Delivery boxes hang under our drone from one plate, and this is that plate. Above it are four round posts, 8 mm in diameter and 40 mm long, with M4 threads in their ends. Their centres form a rectangle 84 mm fore and aft by 100 mm across. Below it comes the box, with four M4 threads on a 75 mm square about the same centre. Boxes go up to 300 × 250 mm and must seat flat against the plate, whatever their size. The heaviest weighs 7.5 kg, and at full thrust the aircraft pulls 2 g, so count on 150 N. Expect mud and rain. We build 60 aircraft a year with one plate each.

Nothing may stand proud underneath, so the screws into the posts are countersunk M4. The sinks go 2.2 mm deep. A 4 mm plate keeps 1.8 mm of straight hole above them, which thinner sheet would not.

The plate is 98 × 114 mm, just enough to surround the posts. The box's four 4.5 mm clearance holes lie 13 mm from the post holes, and their screws go in from above, through the 40 mm gap. Each corner passes about 37 N over those 13 mm. On a strip 10 mm wide that is under 20 MPa, so the middle can go: two windows of 24 × 90 mm leave a 10 mm bar between them.

It is laser-cut from 6061-T6, countersunk, tumbled and anodised. The corners have a 10 mm radius, for hands and box lids.

The part in CadQuery (millimetres):

```python
"""Payload plate."""

import cadquery as cq

CLEAR = {3: 3.4, 4: 4.5, 5: 5.5}  # ISO 273 medium clearance holes
PAYLOAD_POSTS = (84, 100)
PAYLOAD_PLATE = (98, 114, 4)
PAYLOAD_HOLES = 75

length, width, thickness = PAYLOAD_PLATE
head = 2.24 * 4  # The seat of an ISO 10642 head.

windows = (
    cq.Sketch()
    .push([(side * 17, 0) for side in (1, -1)])
    .rect(24, 90)
    .reset()
    .vertices()
    .fillet(8)
)

plate = (
    cq.Workplane("XY")
    .box(length, width, thickness, centered=(True, True, False))
    .edges("|Z")
    .fillet(10)
    .faces("<Z")
    .workplane(origin=(0, 0, 0))
    .rect(*PAYLOAD_POSTS, forConstruction=True)
    .vertices()
    .cskHole(CLEAR[4], head, 90)
    .faces(">Z")
    .workplane(origin=(0, 0, 0))
    .rect(PAYLOAD_HOLES, PAYLOAD_HOLES, forConstruction=True)
    .vertices()
    .hole(CLEAR[4])
    .faces(">Z")
    .workplane(origin=(0, 0, 0))
    .placeSketch(windows)
    .cutThruAll()
)

result = plate
```
